- The fastener for a cuff worn under the right knee: it sits on the inner face of the cuff's outer end, and grips the loop-faced cloth of the inner end.
- Measured from the tip of the outer end, the band is 65 mm high with corners of 28 mm radius. Binding covers 7.5 mm all round.
- The ends overlap by at least 115 mm on the largest leg, 34 cm round, and by more on smaller ones. The inner end's last 7.5 mm is binding too, and holds nothing.
- Pull along the band: about 100 N at the peak, with 1.5 times that to be held.
- Opened and closed daily; sweat, hand washing.
- 5,000 a year.

Shear area decides this piece. Nylon hook sheet on loop-faced cloth can be counted on for about 0.04 MPa, so 150 N needs 3,750 mm². A patch of 90 × 46 mm with 12 mm corners has about 4,020 mm² and holds 160 N.

Its height nearly fills the 50 mm between the bindings, with 2 mm left on each side for sewing. It starts 12.5 mm from the tip, 5 mm clear of the binding, and ends at 102.5 mm. With 115 mm of overlap less 7.5 mm of binding, 107.5 mm can grip, so the whole patch works even on the largest leg.

The rounded corners stay inside the curve of the band's end and don't start to peel. The sheet is 1 mm thick with a coated back, so its edges don't fray after die cutting.

The part in CadQuery (millimetres):

```python
"""Cuff hook right: cut flat, and drawn curved as it is worn.

The origin is in the middle of the cuff's neck, at the back of the leg, on the cuff's outer face; y points up the leg and z outward.
In the flat pattern the tip of the outer end lies at x = 240, and the band's middle at y = -128.5."""

import math
import cadquery as cq

TAPE = 0.5
BINDING = 18
HOOK = 1  # hook tape
PLAY = 0.1  # between cloth and what it runs over
BELT_PLY = 2
BINDING_LAP = (BINDING - BELT_PLY) / 2 - TAPE
CUFF_PLY = 2
CUFF_OFFSET = 8
CUFF_PLAN = ((20, 64, 31), (10, 46, 50), (14, 70, 45))  # flat, turn, radius
CUFF_TOP = ((18.5, 0), (19, 18), (24, 43), (36, 64), (54, 80), (85, 92), (140, 96))  # girth, depth under the neck
CUFF_BOTTOM = ((12, 146), (45, 150), (90, 159), (140, 161))
CUFF_ENDS = (245, 240)
CUFF_HOOK = (90, 46)
CORNER_R = 12


def sin(angle):
    return math.sin(math.radians(angle))


def cos(angle):
    return math.cos(math.radians(angle))


def tan(angle):
    return math.tan(math.radians(angle))


def walked(plan):
    """The middle of each flat of a plan that starts at the back and goes round the right side to the front: x, y, yaw."""
    x, y, yaw, middles = 0, 0, 0, []
    for flat, turn, radius in plan:
        half = flat / 2 * bool(middles)
        middles.append((x + half * cos(yaw), y + half * sin(yaw), yaw))
        x += flat * cos(yaw) + radius * (sin(yaw + turn) - sin(yaw))
        y += flat * sin(yaw) + radius * (cos(yaw) - cos(yaw + turn))
        yaw += turn
    return [*middles, (0, y, yaw)]


def cuff_bends():
    """The bends of the cuff's outer end, which laps over the inner one.
    Gives the x and z of each one's axis, its radius, the yaw at which it begins, its turn, and the girth at which it begins."""
    _, side, shin, front = walked(CUFF_PLAN)
    far = (-shin[0], shin[1], 360 - shin[2])
    first, second, third = (radius for _, _, radius in CUFF_PLAN)
    first += CUFF_OFFSET / tan(CUFF_PLAN[0][1] / 2)  # it stands outboard of the tongue
    over = CUFF_PLY + HOOK + PLAY
    x, z, yaw, girth, bends = 0, 0, 0, 0, []
    for (face_x, face_y, face_yaw), radius, level in (
        (side, first, 0), (shin, second, over), (front, third, over), (far, third, over)
    ):
        radius += level
        turn = face_yaw - yaw
        gap = (face_x + CUFF_OFFSET - x) * sin(face_yaw) - (face_y + z) * cos(face_yaw) + level
        ahead = gap / sin(turn) - radius * tan(turn / 2)
        x += ahead * cos(yaw) - radius * sin(yaw)
        z -= ahead * sin(yaw) + radius * cos(yaw)
        girth += ahead
        bends.append((x, z, radius, yaw, turn, girth))
        x += radius * sin(face_yaw)
        z += radius * cos(face_yaw)
        girth += radius * math.radians(turn)
        yaw = face_yaw
    return bends


CUFF_MIDDLE = -(CUFF_TOP[-1][1] + CUFF_BOTTOM[-1][1]) / 2


def curled(bend, tip, root):
    """An end of the patch that lies in a bend, from its rounded tip to its root: a tube's wall, cut square to its surface."""
    axis_x, axis_z, radius, start_yaw, turn, girth = bend
    outer = radius - CUFF_PLY
    inner = outer - HOOK
    half = CUFF_HOOK[1] / 2
    way = math.copysign(1, root - tip)
    steps = 12
    corner = [
        (tip + way * CORNER_R * (1 - sin(90 * k / steps)), half - CORNER_R * (1 - cos(90 * k / steps)))
        for k in range(steps + 1)
    ]
    opposite = [(s, -y) for s, y in reversed(corner)]

    def seen_from_axis(depth):
        def at(s, y):
            yaw = start_yaw + math.degrees((s - girth) / radius)
            reach = depth / cos(yaw - start_yaw - turn / 2)
            return cq.Vector(axis_x + reach * sin(yaw), CUFF_MIDDLE + y, axis_z + reach * cos(yaw))

        def line(start, end):
            return cq.Edge.makeLine(at(*start), at(*end))

        def curve(points):
            return cq.Edge.makeSpline([at(*p) for p in points], parameters=list(range(steps + 1)))

        return cq.Wire.assembleEdges([
            line((root, -half), (root, half)),
            line((root, half), corner[0]),
            curve(corner),
            line(corner[-1], opposite[0]),
            curve(opposite),
            line(opposite[-1], (root, -half)),
        ])

    outline = cq.Solid.makeLoft([seen_from_axis(inner / 2), seen_from_axis(outer * 1.1)], True)
    return (
        cq.Workplane("XZ", origin=(axis_x, CUFF_MIDDLE, axis_z))
        .circle(outer)
        .circle(inner)
        .extrude(half + 1, both=True)
        .intersect(cq.Workplane(obj=outline))
    )


def make_cuff_hook_right():
    middle = CUFF_ENDS[1] - BINDING_LAP - 5 - CUFF_HOOK[0] / 2
    near, far = cuff_bends()[2:]
    near_x, near_z, radius, _, turn, near_girth = near
    far_x, far_girth = far[0], far[-1]
    flat = cq.Workplane(
        "XY", origin=((near_x + far_x) / 2, CUFF_MIDDLE, near_z - radius + CUFF_PLY + HOOK / 2)
    ).box(near_x - far_x, CUFF_HOOK[1], HOOK)
    return (
        flat
        .union(curled(near, middle - CUFF_HOOK[0] / 2, near_girth + radius * math.radians(turn)))
        .union(curled(far, middle + CUFF_HOOK[0] / 2, far_girth))
    )


result = make_cuff_hook_right()
```
